Two levers share a pivot and pinch open to release a burette. This one sits at the rear and must keep fingers off their common spring. We need 60,000 a year. Origin on the pivot, x outward, z forward, in mm.
1. Bearing: a 9.9 bush; hub faces at z = -8.7 and z = -17.5.
2. Spring: coil 20 across, 12 high, behind z = -2.8. Its rear leg, 2 thick, runs at z = -13.8 from (-5.3, 7.3) to (-19.9, -3.3) and pushes away from the pivot, with up to 60 N.
3. The front lever sweeps the space forward of z = -5.5 near the pivot.
4. A rubber sleeve, bore 6.1 and 14.2 deep, sits at (24.5, -47.7), seat at z = 0.
5. The frame's end face, 6.2 from the sleeve's axis, stops it at rest. After 30 degrees its end wall does, 9.2 from the pivot, leaning 8 degrees outward towards the jaw, and only forward of z = -2.
6. Finger load: 13 N working, 50 N abuse, 73 from the pivot.

Enclosing the coil and carrying the jaw are one job if the hub grows a cup. That shape, 60,000 times a year, suits die casting in A380, with the eye reamed to 10 mm afterward.

The cup is 24.5 mm across its rim and 21.5 mm inside, narrowing to 21 mm at the floor, so the 20 mm coil keeps 0.5 mm a side. Its rim stops at z = -6.2, which lets the front lever sweep past with 0.7 mm between them.

The web runs from z = -5.5 to z = -2.5, higher than the cup. A tapered buttress, 16 mm across at the top, ties the two together on the jaw's side. A notch lets the rear leg out to a 4 mm stud, which stands on an arm that extends the 2 mm floor.

Further out are a 12.4 mm round seat that lands on the frame at rest, a ribbed post for the sleeve, a 4 mm stop lug and a finger tab 7.5 mm high.

The part in CadQuery (millimetres):

```python
"""Outer lever."""

import math
import cadquery as cq

DRAFT = 1.5
CORE_DRAFT = 3
SLOPE = math.tan(math.radians(DRAFT))
POST_D, POST_H = 6.5, 14  # cores of the sleeves
KNURLS, KNURL_D, KNURL_PROUD, KNURL_H = 5, 2.4, 0.3, 12  # ribs that key a sleeve and let its air out
WEB_TOP, WEB_BACK, TAB_TOP, TAB_X, LEVER_R = -2.5, -5.5, 2, 35.5, 0.5
JAW = (24.5, 47.7)
SEAT_D = 12.4
TIP = (58.3, 55)
CUP_D, CUP_BORE, CUP_R, RIM_Z = 24.5, 21.5, 4, -6.2
CUP_Z = -17
HEEL_X, SEAT_POCKET_D, SEAT_POCKET_H = -3, 7, 3  # heel of the web and cored seat
BLADE_LINE = [(HEEL_X, 15.5, 3), (5.5, 6.7, 0), (JAW[0], 23, 1), (JAW[0], 42.3, 15), (47.5, 42.8, 6), (*TIP, 0.8), (56.7, 56.5, 0.8),
              (49.3, 47.9, 3), (31, 47, 2), (29.8, 50, 0), (18.7, 45, 0), (16.6, 26, 6), (HEEL_X, 24, 3)]
SWELL_H = 1.2  # the web is thicker behind, from its root to the seat
SWELL_LINE = [(0, 13, 1), (9, 13, 4), (23, 24, 2), (23, 43, 0), (19.2, 43, 0), (17.2, 25.4, 6), (-2, 23.3, 2)]
ROOT_TOP = 0
FLOOR, BUTTRESS, BUTTRESS_D, BUTTRESS_SLOPE = 2, (3, -9), 16, 0.25  # the cup's floor, and its tie to the web
NOTCH_Y = 3  # a leg of the spring leaves the cup here
LUG = (0.3, 18)
LUG_D = 4
LUG_H = 2
PIVOT_D = 10
END_PLAY = 0.5
HUB_D = 14
EYE_CHAMFER = 0.5
HUB_SPLIT, HUB_END = -8, -17.5  # the faced ends of the inner and the outer hub
SHIM_T = 0.5
FACE_PLAY = END_PLAY / 5
SHIM_GAP = SHIM_T + 2 * FACE_PLAY
WIRE = 2
COIL_D = 18
COILS = 4.6
STUD_X = -15
STUD_D = 4
STUD_H = 3
TAIL_W = 6
STUD_Y, SPRING_FLOOR = (COIL_D + WIRE + STUD_D) / 2, CUP_Z + FLOOR
LEG_ANGLE = 360 * (COILS % 1) - 180  # between the legs: the rear one ends behind the middle of the frame
OUTER_STUD = (cq.Location((0, 0, 0), (0, 0, 1), LEG_ANGLE) * cq.Location((STUD_X, STUD_Y, 0))).toTuple()[0][:2]


def rounded(points):
    """A sketch through (x, y, corner radius) points."""
    corners = [p[:2] for p in points]
    sketch = cq.Sketch().polygon(corners + corners[:1])
    for x, y, radius in points:
        if radius:
            sketch = sketch.reset().vertices(cq.selectors.NearestToPointSelector((x, y, 0))).fillet(radius)
    return sketch.reset()


def inset(points, d):
    """The points of a counterclockwise outline, moved in by d with concentric corners."""
    result = []
    for before, (x, y, radius), after in zip(points[-1:] + points[:-1], points, points[1:] + points[:1]):
        a = cq.Vector(x - before[0], y - before[1], 0).normalized()
        b = cq.Vector(after[0] - x, after[1] - y, 0).normalized()
        k = d / (1 + a.dot(b))
        if radius:
            radius += -d if a.cross(b).z > 0 else d
        result.append((x - k * (a.y + b.y), y + k * (a.x + b.x), radius))
    return result


def drafted(points, height, angle):
    """A prism on z = 0 that narrows towards its end; it hangs down if its height is negative."""
    end = rounded(inset(points, abs(height) * math.tan(math.radians(angle))))
    return (
        cq.Workplane("XY")
        .placeSketch(rounded(points), end.moved(cq.Location(cq.Vector(0, 0, height))))
        .loft(ruled=True)
    )


def boss(d, height, end_r=0, slope=SLOPE):
    """A drafted round boss, d across at z = 0; it hangs down if its height is negative."""
    profile = rounded([(0, 0, 0), (d / 2, 0, 0), (d / 2 - abs(height) * slope, height, end_r), (0, height, 0)])
    return cq.Workplane("XZ").placeSketch(profile).revolve(360, (0, 0, 0), (0, 1, 0))


def post():
    """The ribbed core of a sleeve, with a blend at its root."""
    r = POST_D / 2
    profile = rounded([(0, -1, 0), (r + 1, -1, 0), (r + 1, 0, 0), (r, 0, 0.8), (r - POST_H * SLOPE, POST_H, 1), (0, POST_H, 0)])
    core = cq.Workplane("XZ").placeSketch(profile).revolve(360, (0, 0, 0), (0, 1, 0))
    knurl = boss(KNURL_D, KNURL_H, 0.7).val()
    knurls = (
        cq.Workplane("XY", origin=(0, 0, -0.5))
        .polarArray(r + KNURL_PROUD - KNURL_D / 2, 0, 360, KNURLS)
        .eachpoint(lambda loc: knurl.moved(loc))
    )
    return core.union(knurls)


def rim(faces):
    """The edges round a patch of faces."""
    return [e for f in faces for e in f.Edges() if sum(any(e.isSame(o) for o in g.Edges()) for g in faces) == 1]


def seat_pocket():
    return boss(SEAT_POCKET_D, SEAT_POCKET_H, 1.5).translate((*JAW, WEB_BACK))


def blade():
    """What both levers share: web, finger tab, jaw post and stop lug."""
    step = (
        cq.Workplane("XZ")
        .placeSketch(rounded([(-TAB_X, WEB_TOP, 0), (TAB_X, WEB_TOP, 1.5), (TAB_X + 0.3, TAB_TOP, 0), (-TAB_X, TAB_TOP, 0)]))
        .extrude(2 * TAB_X, both=True)
    )
    web = drafted(BLADE_LINE, TAB_TOP - WEB_BACK, DRAFT).translate((0, 0, WEB_BACK)).cut(step)
    top = [f for f in web.faces().vals() if f.normalAt().z > 2 * SLOPE]
    return (
        web.newObject(rim(top)).fillet(LEVER_R)
        .union(boss(SEAT_D, -WEB_BACK, LEVER_R).translate((*JAW, WEB_BACK)))
        .union(drafted(SWELL_LINE, -SWELL_H, 2 * CORE_DRAFT).translate((0, 0, WEB_BACK)))
        .union(post().translate((*JAW, 0)))
        .cut(seat_pocket())
        .union(boss(LUG_D, LUG_H).translate((*LUG, WEB_TOP)))
    )


def tail(stud):
    """The arm that carries a spring stud."""
    x, y = stud
    return (
        cq.Workplane("XY", origin=(x / 2, y / 2, SPRING_FLOOR))
        .slot2D(math.hypot(x, y) + TAIL_W, TAIL_W, math.degrees(math.atan2(y, x)))
        .extrude(-FLOOR)
    )


def eye(end):
    """A lever's reamed bore, with a lead-in for the bush at the hub's rear end."""
    r = PIVOT_D / 2
    return (
        cq.Workplane("XZ")
        .polyline([(0, end), (r + EYE_CHAMFER, end), (r, end + EYE_CHAMFER), (r, ROOT_TOP), (0, ROOT_TOP)])
        .close()
        .revolve(360, (0, 0, 0), (0, 1, 0))
    )


def cup_room():
    """The inside of the outer lever's cup, and the notch for a leg of the spring."""
    room = boss(CUP_BORE + 2 * (ROOT_TOP - RIM_Z) * SLOPE, SPRING_FLOOR - ROOT_TOP, 1.5).translate((0, 0, ROOT_TOP))
    notch = (
        drafted([(-CUP_D, NOTCH_Y, 0), (0, NOTCH_Y, 0), (0, CUP_D, 0), (-CUP_D, CUP_D, 0)], SPRING_FLOOR - WEB_BACK, CORE_DRAFT)
        .rotate((0, 0, 0), (0, 0, 1), LEG_ANGLE)
        .translate((0, 0, WEB_BACK))
    )
    return room.union(notch)


# the rim lies lower than the webs, so that the other lever passes
root = (
    cq.Workplane("XY", origin=(0, 0, RIM_Z))
    .placeSketch(rounded([(x, -y, radius) for x, y, radius in BLADE_LINE]))
    .extrude(WEB_BACK - RIM_Z)
    .intersect(cq.Workplane("XY", origin=(*BUTTRESS, RIM_Z - 1)).circle(BUTTRESS_D / 2).extrude(WEB_BACK - RIM_Z + 2))
)

lever = (
    blade().mirror("XZ")
    .union(root)
    .union(boss(CUP_D, CUP_Z - RIM_Z, CUP_R).translate((0, 0, RIM_Z)))
    .union(boss(BUTTRESS_D, CUP_Z - RIM_Z, CUP_R, BUTTRESS_SLOPE).translate((*BUTTRESS, RIM_Z)))
    .cut(cup_room())
    .union(tail(OUTER_STUD))
    .union(boss(HUB_D, HUB_SPLIT - SHIM_GAP - SPRING_FLOOR).translate((0, 0, SPRING_FLOOR)))
    .union(boss(HUB_D, HUB_END - SPRING_FLOOR).translate((0, 0, SPRING_FLOOR)))
    .union(boss(STUD_D, STUD_H, LEVER_R).translate((*OUTER_STUD, SPRING_FLOOR)))
    .cut(eye(HUB_END))
)

result = lever
```
